Two doors close the front bay of a cabinet where developer and water vessels are changed; this is the left one, swung 118° by hand, and 30 are needed a year. Measured outward from its hinge axis to the free edge, back from the cabinet's front and up from the floor, it turns on two 6 mm pins 7 mm back, between a post 10.5 mm beyond the axis on the hinge side, the other door's edge at 264.5 mm, a sill at 120 mm and a ledge at 568.5 mm. It holds a recessed pull (box 42 x 70 mm, two M4 studs 88 mm apart vertically) centred 206 mm out and 343.5 mm up, a strike for a 40 N magnetic catch 218 mm out and 20 mm back, and backing tubes 15 mm deep at the free edge and 20 mm deep by the hinge, and may be splashed with alkaline developer.

A shallow folded pan gives a flat front and stiff edges from one sheet. I laser cut 1.5 mm DC01, fold all four edges and powder coat the door against splashes. It measures 270 x 444 mm, which leaves 2 mm to the post and ledge, 2.5 mm to the sill and 3 mm to the other door.

The edges are 20 mm deep, so the lower one brings the strike back to the catch. Opening takes about 40 x 218 / 206 = 42 N at the pull.

The hinge axis lies 8.5 mm inside the edge. A sharp front corner would swing at √(8.5² + 7²) = 11 mm and hit the post at 10.5 mm. The bend's 3 mm outside radius brings that down to 9.8 mm, so the door clears.

The 6.1 mm pivot holes are drilled in line after folding, because errors in two separate bends would put them out of line for a 6 mm pin. They are plugged while the door is coated: powder 0.06 to 0.1 mm thick a side would narrow them to between 5.98 and 5.9 mm, and the pins would not enter. The pull's box drops into a 43 x 71 mm opening.

The part in OpenSCAD (millimetres):

```openscad
// Left door.

$fn = 96;

SIDES = [-1, 1];
CLEAR_4 = 4.5;  // clearance hole
// skins; half a folded corner's gap; round doors and panels
SHEET = 1.5;
SEAM = 0.15;
GAP = 2;
WIDTH = 650;
POST = 50;
FRAME_X = WIDTH / 2 - SHEET;
INNER_X = FRAME_X - POST;
LEDGE_Z = [568.5, 571.5];
DOOR_Z = [122.5, LEDGE_Z[0] - GAP];
DOOR_DEEP = 20;
DOOR_SPLIT = 3;
DOOR_W = INNER_X - GAP - DOOR_SPLIT / 2;
DOOR_H = DOOR_Z[1] - DOOR_Z[0];
DOOR_X = (DOOR_W + DOOR_SPLIT) / 2;
PIVOT_X = 263;
PIVOT_Y = 7;
PIVOT_HOLE = 6.1;
PULL_X = 57;
PULL_Z = 343.5;
PULL_BOX = [42, 70];
PULL_STUDS = 88;
eps = 0.1;

function mid(pair) = (pair[0] + pair[1]) / 2;

module slab(w, h, z0, z1, r = 0) {
    translate([0, 0, z0])
        linear_extrude(z1 - z0)
            if (r > 0)
                offset(r) square([w - 2 * r, h - 2 * r], center = true);
            else
                square([w, h], center = true);
}

// Folds a leg up from the edge of a flat that lies on z = 0 to t, with an inner radius of t.
// The edge lies reach along y, turned about z. The bend is 2 * half wide, the leg 2 * root.
module fold(turn, reach, t, half, length, root) {
    bend = concat(
        [[-t, 0]],
        [for (a = [-90:3.75:0]) [2 * t * cos(a), 2 * t + 2 * t * sin(a)]],
        [[2 * t, 3 * t], [t, 3 * t]],
        [for (a = [0:-3.75:-90]) [t * cos(a), 2 * t + t * sin(a)]],
        [[-t, t]]
    );
    rotate(turn) translate([0, reach, 0]) {
        rotate([90, 0, 90])
            linear_extrude(2 * half, center = true)
                polygon(bend);
        translate([-root, t, 2 * t])
            cube([2 * root, t, length]);
    }
}

// A panel with its face on z = 0 and four edges folded up.
module pan(w, h, deep) {
    a = w / 2 - 2 * SHEET;
    b = h / 2 - 2 * SHEET;
    slab(2 * a, 2 * b, 0, SHEET);
    for (edge = [[0, b, a], [90, a, b], [180, b, a], [270, a, b]])
        fold(edge[0], edge[1], SHEET, edge[2] - SEAM,
             deep - 2 * SHEET, edge[2] + SHEET - SEAM);
}

// A door about the middle of its face, which lies on z = 0, with z inward and y up; its pivot lies toward side * x.
// PIVOT_X and PULL_X are measured from the cabinet's middle, PULL_Z and DOOR_Z from the floor.
module door(side) {
    difference() {
        pan(DOOR_W, DOOR_H, DOOR_DEEP);
        translate([side * (PULL_X - DOOR_X), PULL_Z - mid(DOOR_Z), 0]) {
            slab(PULL_BOX[0] + 1, PULL_BOX[1] + 1, -eps, SHEET + eps, 3);
            for (b = SIDES)
                translate([0, b * PULL_STUDS / 2, -eps])
                    cylinder(d = CLEAR_4, h = SHEET + 2 * eps);
        }
        translate([side * (PIVOT_X - DOOR_X), 0, PIVOT_Y])
            rotate([90, 0, 0])
                cylinder(d = PIVOT_HOLE, h = 2 * DOOR_H, center = true);
    }
}

door(1);
```
